A robot's upper body is a tub of 1.5 mm stainless sheet. It is screwed to the frame inside it at four places, and each needs an anchor: 48 a year.

The frame's end tube is 25.4 mm square, with edges rounded to 3 mm. Take its underside as zero height. Two M8 × 14 screws come in from outside, one 3 mm above zero and one 57 mm below, in one upright line. Washer, sheet and packing use up 6.2 mm of their length. The packing lies flat against your part, whose outer face is to stand about 9.7 mm out from the tube.

Someone leaning on the tub may pull 500 N outward at the lower screw. Nobody can hold nuts behind once the tub is on. Washed-down area.

Since no nut can be held, the anchor itself is threaded: a plate of 9.53 mm 304, laser cut and tapped M8 twice at 60 mm pitch. The screws reach 7.8 mm into it, nearly a full diameter.

It is 30 mm wide and 94.4 mm high. The top 22.4 mm lies against the tube and stops where the tube's edge starts to round, which leaves a corner for the weld. The rest hangs below to reach the lower screw.

Pulled with 500 N at that screw, the plate sees 30 N m at the upper thread, 60 mm higher. On the 22 mm of width left beside that thread, this is about 90 MPa.

The upper thread sits right at the tube's lower edge, so a seam there would run into it. The plate is welded along its top and its two flanks only. Corners are rounded to 5 mm.

The part in FreeCAD (millimetres):

```python
"""Band lug. Welded along its top and its flanks, clear of the upper thread.

Drawn flat: its back is on z = 0, and y runs up from its middle, which lies 24.8 below the tube's underside.
DECK_Z, TOP_Z, BAND_SCREW_Z, LUG_Z0, LUG_Z1 and LUG_MID are heights above the floor."""

import FreeCAD as App
import Part
from FreeCAD import Vector

STRIP = 3.04
PLATE = 9.53
TUBE_R = 3
DECK_Z = 335
BAND_SCREW_Z = (248, 308)
NUT_FLANGE = 1.6
TOP_Z = DECK_Z - STRIP - NUT_FLANGE
LUG_Z0 = 233
LUG_Z1 = TOP_Z - TUBE_R
LUG_W = 30


def pierce(shape, d, points, reach=20):
    """Round holes through what lies within reach of the plane z = 0."""
    for x, y in points:
        shape = shape.cut(Part.makeCylinder(d / 2, 2 * reach, Vector(x, y, -reach)))
    return shape


def plate(length, width, t, *holes, radius=5):
    """A rectangular plate on z = 0; holes: (diameter, places)."""
    flat = Part.makeBox(length, width, t, Vector(-length / 2, -width / 2, 0))
    corners = [e for e in flat.Edges if e.BoundBox.ZLength > t / 2]
    flat = flat.makeFillet(radius, corners)
    for d, places in holes:
        flat = pierce(flat, d, places)
    return flat


LUG_MID = (LUG_Z0 + LUG_Z1) / 2

result = plate(LUG_W, LUG_Z1 - LUG_Z0, PLATE, (8, [(0, z - LUG_MID) for z in BAND_SCREW_Z]))
Part.show(result)
```
